- Closes the battery hatch in the floor of a small table-top robot. Staff open it with a screwdriver to change the pack.
- Datum: centre of the hatch, x across.
- The hatch is 113 × 71 mm. A bay for the pack's plug extends it to x = −72.5 over y = ±25.
- The 0.30 kg pack lies directly on the door, and a foam pad presses it down.
- The floor has M3 threads at (±77, 0).
- The floor is 3 mm thick and may be recessed from below by up to 2 mm. Apart from screw heads, nothing may hang below it.
- Keep clear of 9 mm access holes at (±89, 2) and (±89, 26).
- Indoor use, 100 a year.

The door only has to hold up 3 N and a foam pad, so a flat plate will do. I cut it by laser from 1.5 mm aluminium 5052-H32. Let into the 3 mm floor, it lies flush and leaves a ledge of 1.5 mm around the hatch.

The outline is 166 × 80 mm. It overlaps the hatch by at least 4 mm all round, including at the corners of the plug's bay. The ends reach x = ±83 to surround the screw holes, which leaves 1.5 mm to the access holes at x = ±89. From there the sides slope inward in two steps, away from the holes at y = 26. All corners are rounded to 6 mm.

Two 3.4 mm holes at (±77, 0) take M3 screws. Although the hatch is lopsided, the door is symmetrical both ways, so it cannot be fitted the wrong way round.

The part in build123d (millimetres):

```python
"""Battery door."""

from build123d import *

M3_CLEAR = 3.4
DOOR_T, DOOR_SCREW_X, DOOR_QUARTER = 1.5, 77, [(83, 8), (75, 30), (61, 40)]
SIDES = (1, -1)  # left, right


def paired(*points):
    return [(side * x, y) for x, y in points for side in SIDES]


def door_outline(gap=0):
    half = [(x, -y) for x, y in DOOR_QUARTER[::-1]] + DOOR_QUARTER
    with BuildSketch() as outline:
        Polygon(*half, *[(-x, -y) for x, y in half], align=None)
        fillet(outline.vertices(), 6)
        if gap:
            offset(amount=gap)
    return outline.sketch


with BuildPart() as door:
    with BuildSketch():
        add(door_outline())
        with Locations(*paired((DOOR_SCREW_X, 0))):
            Circle(M3_CLEAR / 2, mode=Mode.SUBTRACT)
    extrude(amount=DOOR_T)

result = door.part
```
